- Holds the lowest of a stack of wafer prongs on the far side of a comb, and sets its height and direction.
- Datum: the upper of two 3 mm dowels in the carrying block's side face; x toward the prong's tip, z up.
- Carrying block: second dowel at z -31; M4 threads at x 7, z -3 and -28.
- Prong: steel, 4 mm wide, its inner side 4 mm out from the block's side face. Its root is 5.95 mm high, with its underside at z -4.5. The root starts at x 26.5, and M2.5 screws cross it at x 31 and 51. The tip is at x 310 and must stay within 0.1 mm of its level.
- Above z 3.7 comes the next prong's holder, which moves apart from this one.
- Beyond x 20 a carrier's floor passes beneath: stay above z -15 there.
- Load: half a wafer, 0.63 N, and the prong itself.
- Clean room; must conduct static. 20 a year.

The load is tiny; the prong's angle is what counts. An 8 mm plate of 6061 is milled from both sides: the prong's seat outside, the dowel holes inside. The second clamping must be squared to the first, or it tilts one against the other.

The plate is L-shaped. A strip 9.8 mm high and 62 mm long holds the prong, and stays high enough to pass over the carrier's floor. A leg 21 mm wide reaches down to the lower dowel, with a 7 mm radius in the corner. The leg is there for the dowels' spacing: 0.01 mm of play over 31 mm becomes 0.1 mm at the tip, 310 mm away. That uses the whole tolerance, so the tip must be measured after fitting.

The seat is 4 mm deep, so the prong lies flush, and the 4 mm behind it is tapped M2.5. It is 6 mm high, 0.05 mm more than the root. Over the 31.5 mm of root in the seat, that play could tilt the prong by 0.45 mm at its tip, so the root must be held down on the seat's lower wall while its screws are tightened. The M4 heads are sunk. A gap of 0.4 mm separates the strip from the holder above.

The plate is anodised black, and that layer insulates: all over, it would keep static from draining from the prong. So the seat and the inside face are masked before anodising and stay bare. The dowel holes are plugged too, as a layer of 0.01 mm would narrow them by about as much and take up their play. The carrying block's designer is asked to keep its side face bare where the plate lies on it.

CAD program (build123d, mm):

```python
"""Far lower cheek, the plate that holds the lowest prong.

The origin lies in its inside face, 4 mm behind the brief's upper dowel and 3.5 mm above it.
The prong's tip points to -x, against the brief's x; z is up.
Anodised black, but the seat, the inside face and the dowel holes stay bare: static drains through the two faces.
"""

import math
from typing import NamedTuple
from build123d import *

Y = Vector(0, 1, 0)
NEAR, FAR = -1, 1  # the operator stands on the near side
SIDES = (NEAR, FAR)
HANGING = (Align.CENTER, Align.CENTER, Align.MAX)
THREAD_PITCH = {2.5: 0.45, 3: 0.5, 4: 0.7, 5: 0.8, 6: 1, 8: 1.25, 10: 1}  # M10 is fine
TAP_DRILL = {2.5: 2.05, 3: 2.5, 4: 3.3, 5: 4.2, 6: 5, 8: 6.8, 10: 9}
CLEARANCE_DRILL = {2.5: 2.9, 3: 3.4, 4: 4.5, 5: 5.5, 6: 6.6, 8: 9}
COUNTERBORE = {3: 6, 4: 7.5, 5: 9, 6: 11, 8: 15}
CAP, BUTTON, COUNTERSUNK, HEXAGON, SHOULDER = "ISO4762", "ISO7380", "ISO10642", "ISO4017", "low-head shoulder screw"
HEADS = {  # diameter, height, key
    CAP: {3: (5.5, 3, 2.5), 4: (7, 4, 3), 5: (8.5, 5, 4), 6: (10, 6, 5), 8: (13, 8, 6)},
    BUTTON: {2.5: (4.7, 1.4, 1.5), 4: (7.6, 2.2, 2.5), 5: (9.5, 2.75, 3), 6: (10.5, 3.3, 4), 8: (14, 4.4, 5)},
    COUNTERSUNK: {3: (6.72, 1.86, 2)},
    HEXAGON: {4: (8.1, 2.8, 7)},
    SHOULDER: {5: (10, 3, 3)},
}
HEAD_UNDER = 0.2  # of a sunk head, below the face


class Dowel(NamedTuple):
    """An ISO 2338 pin: half of it is pressed into one piece, and the other piece slips on with this play."""

    d: float
    length: float
    play: float


DOWEL, COMB_DOWEL = Dowel(4, 16, 0.02), Dowel(3, 8, 0.01)
DOWEL_FIT, DOWEL_ROOM = 0.02, 1
CHEEK_DOWEL_X, CHEEK_DOWEL_Z = 718, (100, 131, 139, 238)  # their play is 0.1 at the lowest prongs' tips, 0.03 at the others
STATION_X = 188
SLOTS = 13
SLOT_PITCH = 10
STROKE = 340
COMB_X = STATION_X + STROKE  # the wafers' axis
BACK_HALF = 92
BACK_Z = (96.5, 251)
SPLIT_Z = 134.5
CHEEK_X, CHEEK_Y, CHEEK_SEAM = (660, 722), 100, 0.4
CHEEK_LEG_X, CHEEK_LEG_R, CHEEK_SCREW_X, CHEEK_SCREW_Z = 701, 7, 711, (103, 128, 144.5, 178, 211.5, 245)
PRONG_X = (407.5, 691.5)
PRONG_ROOT_H = 6
PRONG_END_R = 2
PRONG_SCREW_X = (667, 687)
PRONG_W = 4
PRONG_END_PLAY = 0.5
PRONG_Z = [SPLIT_Z + SLOT_PITCH * (k - 0.5) for k in range(SLOTS)]


def about(middle, size):
    return middle - size / 2, middle + size / 2


def span(ends):
    return abs(ends[1] - ends[0])


def facing(point, way, across=None):
    """A place whose z points along way, and whose x along across."""
    return Plane(origin=point, z_dir=way, x_dir=across).location


def on_both_sides(y, places):
    """Seats at the (x, z) places that look outward from the near and the far face at y."""
    return [facing((x, side * y, z), Y * side) for side in SIDES for x, z in places]


class Screws(NamedTuple):
    """Like screws: grip is what they pass through, sink the depth of their counterbores."""

    standard: str
    d: float
    length: float
    grip: float
    sink: float
    places: list


def sunk(d, length, thickness, mouths):
    """Cap screws through a piece of this thickness, their heads just under its face."""
    sink = HEADS[CAP][d][1] + HEAD_UNDER
    return Screws(CAP, d, length, round(thickness - sink, 2), sink, [at * Pos(Z=-sink) for at in mouths])


CHEEK_AT = {side: Pos(CHEEK_X[1], side * BACK_HALF, SPLIT_Z) for side in SIDES}
CHEEK_DOWELS_AT = on_both_sides(BACK_HALF, [(CHEEK_DOWEL_X, z) for z in CHEEK_DOWEL_Z])
CHEEK_SCREWS = sunk(4, 12, CHEEK_Y - BACK_HALF, on_both_sides(CHEEK_Y, [(CHEEK_SCREW_X, z) for z in CHEEK_SCREW_Z]))
PRONG_SCREWS = Screws(BUTTON, 2.5, 8, PRONG_W, 0, on_both_sides(CHEEK_Y, [(x, z) for z in PRONG_Z for x in PRONG_SCREW_X]))


def side_view(at, y):
    """The datum plane at y, sketched in the layout's x and z; it extrudes toward the operator."""
    return Plane(at.inverse() * Plane.XZ.offset(-y).location)


def rectangle(us, vs, radius=0, mode=Mode.ADD):
    with Locations((sum(us) / 2, sum(vs) / 2)):
        if radius:
            RectangleRounded(span(us), span(vs), radius, mode=mode)
        else:
            Rectangle(span(us), span(vs), mode=mode)


def corners(sketch, *points):
    return [sketch.vertices().sort_by_distance((*point, 0))[0] for point in points]


def drill(at, places, d, start, end):
    """Holes from start to end below each of the places."""
    with Locations(*[at.inverse() * place * Pos(Z=-start) for place in places]):
        Cylinder(d / 2, end - start, align=HANGING, mode=Mode.SUBTRACT)


def countersinks(at, screws):
    head_d, head_h, _ = HEADS[COUNTERSUNK][screws.d]
    with Locations(*[at.inverse() * place for place in screws.places]):
        Cone(screws.d / 2, head_d / 2, head_h, align=HANGING, mode=Mode.SUBTRACT)


def clearance_holes(at, screws):
    drill(at, screws.places, CLEARANCE_DRILL[screws.d], 0, screws.grip)
    if screws.sink:
        drill(at, screws.places, COUNTERBORE[screws.d], -screws.sink, 0)
    if screws.standard == COUNTERSUNK:
        countersinks(at, screws)


def thread_depth(screws):
    """The thread runs a pitch and a half past the screw's tip, to the next half millimetre."""
    return math.ceil(2 * (screws.length - screws.grip + 1.5 * THREAD_PITCH[screws.d])) / 2


def tapped_holes(at, screws, through=0):
    end = screws.grip + (through or thread_depth(screws))
    drill(at, screws.places, screws.d, screws.grip, end)
    if not through:
        drill(at, screws.places, TAP_DRILL[screws.d], end, end + 2 * THREAD_PITCH[screws.d])


def dowel_holes(at, places, dowel=DOWEL):
    """Blind holes on either side of a joint face: a press fit below it, a slip fit above."""
    depth = dowel.length / 2 + DOWEL_ROOM
    drill(at, places, dowel.d - DOWEL_FIT, 0, depth)
    drill(at, places, dowel.d + dowel.play, -depth, 0)


def prong_seats_and_holes(levels):
    at = CHEEK_AT[NEAR]
    with BuildSketch(side_view(at, PRONG_W - CHEEK_Y)) as slots:
        for z in levels:
            rectangle((COMB_X, PRONG_X[1] + PRONG_END_PLAY), about(z, PRONG_ROOT_H), PRONG_END_R)
    extrude(slots.sketch, PRONG_W, mode=Mode.SUBTRACT)
    clearance_holes(at, CHEEK_SCREWS)
    dowel_holes(at, CHEEK_DOWELS_AT, COMB_DOWEL)
    tapped_holes(at, PRONG_SCREWS, through=CHEEK_Y - BACK_HALF - PRONG_W)


def make_near_lower_cheek():
    under = SPLIT_Z - SLOT_PITCH
    with BuildPart() as cheek:
        with BuildSketch(side_view(CHEEK_AT[NEAR], -BACK_HALF)) as outline:
            rectangle(CHEEK_X, (under, SPLIT_Z - CHEEK_SEAM / 2))
            rectangle((CHEEK_LEG_X, CHEEK_X[1]), (BACK_Z[0], under))
            fillet(corners(outline, (CHEEK_LEG_X, under)), CHEEK_LEG_R)
        extrude(amount=CHEEK_Y - BACK_HALF)
        prong_seats_and_holes(PRONG_Z[:1])
    return cheek.part


piece = make_near_lower_cheek()
plane = Plane.XZ

with BuildPart() as other:
    add(piece)
    mirror(about=plane, mode=Mode.REPLACE)

result = other.part
```
